The drawing arm of a toy robot is a hollow link made in two halves, and I need the lower one. Positions run from the axis of a break-away coupling, heights from the seam between the halves.

The upper half is 10.2 mm wide and ends in a round eye, 16.8 mm across, at the elbow, 36 mm out. It has locating holes, 1.7 mm across and 2 mm deep, at 15 and 23 mm. It also carries the coupling's cap and the elbow's pivot.

Under the seam at zero sits the next arm's round cup, 16 mm across. When the arm is knocked, it tips over the cup's edge and must roll off without jamming. Another link can sweep past 3.65 mm below the seam. The coupling lets go at 58 mN·m up or down and, by estimate, at 0.2 N·m sideways, so bending goes no higher. Children handle the arm, so leave no sharp edges. Volume is 100,000 a year.

Strength hardly matters here: 0.2 N·m sideways on the closed link gives about 3 MPa. Moulding and welding set the 1.5 mm wall.

The half is an open ABS shell, injection moulded with a straight pull and ultrasonically welded to its partner. It is 3.35 mm deep, which leaves 0.3 mm to the link that passes below. The lower edges have a 3 mm radius for small hands, and a 0.15 mm chamfer along the seam hides a slight mismatch. The edges round the hollowed end lie bare once the arm is knocked off, and left plain they would be sharp: about 54° at the sides, just under the seam. So they are rounded by 0.3 mm where the end meets the sides and the underside.

Two tapered pegs, 1.6 mm long and 1.64 mm across at the root, find the upper half's holes and hold the halves in line for welding. A flat seam won't weld reliably, so this half carries a ridge that melts to make the weld, 0.3 mm high and 0.6 mm wide at its foot, along the middle of both side walls and round the eye. It stops about 1 mm short of the hollowed end, to keep its melt out of the coupling.

The end at the coupling is hollowed to fit round the cup, with about 0.1 mm clearance at the seam. From there it slopes away by 20°, so the arm can tip and roll off. A closed end wall, 1.15 mm or more thick, separates the hollow from that face.

The part in CadQuery (millimetres):

```python
"""Right outer arm bottom."""

import math
import cadquery as cq

FIT = 0.1  # play between mouldings that nest
OUTER_L = 36
LINK_W, LINK_T, LINK_WALL, LINK_ROUND, SEAM = 10.2, 6.7, 1.5, 3, 0.15
HALF = LINK_T / 2
ELBOW_D = 16.8
COUPLING_D = 16
END_RELIEF = 20
END_ROUND = 0.3  # on the relieved end's bare edges
RIDGE_H, RIDGE_START = 0.3, 8  # the ridge that melts to make the weld, twice as wide as high; it starts clear of the coupling
OUTER_PEGS = [15, 23]
END_WALL = COUPLING_D / 2 + LINK_WALL + 0.5  # from a coupling's axis to the hollow of the half shell that ends against it

NECK = 2  # radius that blends the bar into the eye
TURN = math.asin((LINK_W / 2 + NECK) / (ELBOW_D / 2 + NECK))
NECK_X = OUTER_L - (ELBOW_D / 2 + NECK) * math.cos(TURN)  # where the side walls begin to bend out to the eye


def link_plan(x0, inset=0.0):
    """A bar from x0 to the elbow with a round eye, blended together."""
    y, r = LINK_W / 2 - inset, ELBOW_D / 2 - inset
    tx, ty = OUTER_L - r * math.cos(TURN), r * math.sin(TURN)
    return (
        cq.Workplane("XY")
        .moveTo(x0, -y)
        .lineTo(NECK_X, -y)
        .tangentArcPoint((tx, -ty), relative=False)
        .threePointArc((OUTER_L + r, 0), (tx, ty))
        .tangentArcPoint((NECK_X, y), relative=False)
        .lineTo(x0, y)
        .close()
    )


def half_shell():
    """The lower half, which carries the pegs"""
    outside = link_plan(4.5).extrude(-HALF)
    outside = outside.faces("<Z").edges("not <X").fillet(LINK_ROUND)
    outside = outside.faces(">Z").edges("not <X").chamfer(SEAM)
    inside = link_plan(END_WALL, LINK_WALL).extrude(-(HALF - LINK_WALL))
    inside = inside.faces("<Z").edges("not <X").fillet(LINK_ROUND - LINK_WALL)
    places = [(x, 0) for x in OUTER_PEGS]
    posts = cq.Workplane("XY").pushPoints(places).circle(3.6 / 2).extrude(-(HALF - LINK_WALL))
    shell = outside.cut(inside).union(posts)
    for x, y in places:
        peg = cq.Solid.makeCone(0.82, 0.72, 1.6, pnt=cq.Vector(x, y, 0))
        shell = shell.union(cq.Workplane(obj=peg))
    return shell


def relieved_end():
    """The end of the half shell that lies against the other arm's cup or cap, its bare edges rounded."""
    r, slope, proud = COUPLING_D / 2 + FIT, math.tan(math.radians(END_RELIEF)), 0.02
    # the finished end, a little proud of the link, so that no faces coincide in the cut
    bar = (
        cq.Workplane("XY", origin=(4.5, 0, -HALF - proud))
        .box(14 - 4.5, LINK_W + 2 * proud, HALF + 1 + proud, centered=(False, True, False))
        .faces("<Z").edges("|X").fillet(LINK_ROUND)
    )
    cup = (
        cq.Workplane("YZ")
        .polyline([(0, 2), (r - 2 * slope, 2), (r + 5 * slope, -5), (0, -5)])
        .close()
        .revolve(360, (0, 0, 0), (0, 1, 0))
    )
    bar = bar.cut(cup).faces("%CONE").edges("not >Z").fillet(END_ROUND)
    return cq.Workplane("XY").box(24, 24, 10).cut(bar)


def weld_ridge(part, x0):
    """A pointed ridge on the seam, from x0 along the middle of both side walls and round the eye."""
    y, r, neck = (LINK_W - LINK_WALL) / 2, (ELBOW_D - LINK_WALL) / 2, NECK + LINK_WALL / 2
    turn = math.degrees(TURN)
    for x, cy, bend, start, stop in (
        (OUTER_L, 0, r, turn - 180, 180 - turn),
        (NECK_X, y + neck, neck, -90, -turn),
        (NECK_X, -y - neck, neck, turn, 90),
    ):
        c, s = math.cos(math.radians(start)), math.sin(math.radians(start))
        arc = (
            cq.Workplane(cq.Plane(origin=(x, cy, 0), xDir=(c, s, 0), normal=(s, -c, 0)))
            .polyline([(bend - RIDGE_H, 0), (bend + RIDGE_H, 0), (bend, RIDGE_H)])
            .close()
            .revolve(stop - start, (0, 0, 0), (0, 1, 0))
        )
        part = part.union(arc)
    for wall in (-y, y):
        straight = (
            cq.Workplane("YZ", origin=(x0, 0, 0))
            .polyline([(wall - RIDGE_H, 0), (wall + RIDGE_H, 0), (wall, RIDGE_H)])
            .close()
            .extrude(NECK_X - x0)
        )
        part = part.union(straight)
    return part


arm = half_shell().cut(relieved_end())
arm = weld_ridge(arm, RIDGE_START)

result = arm
```
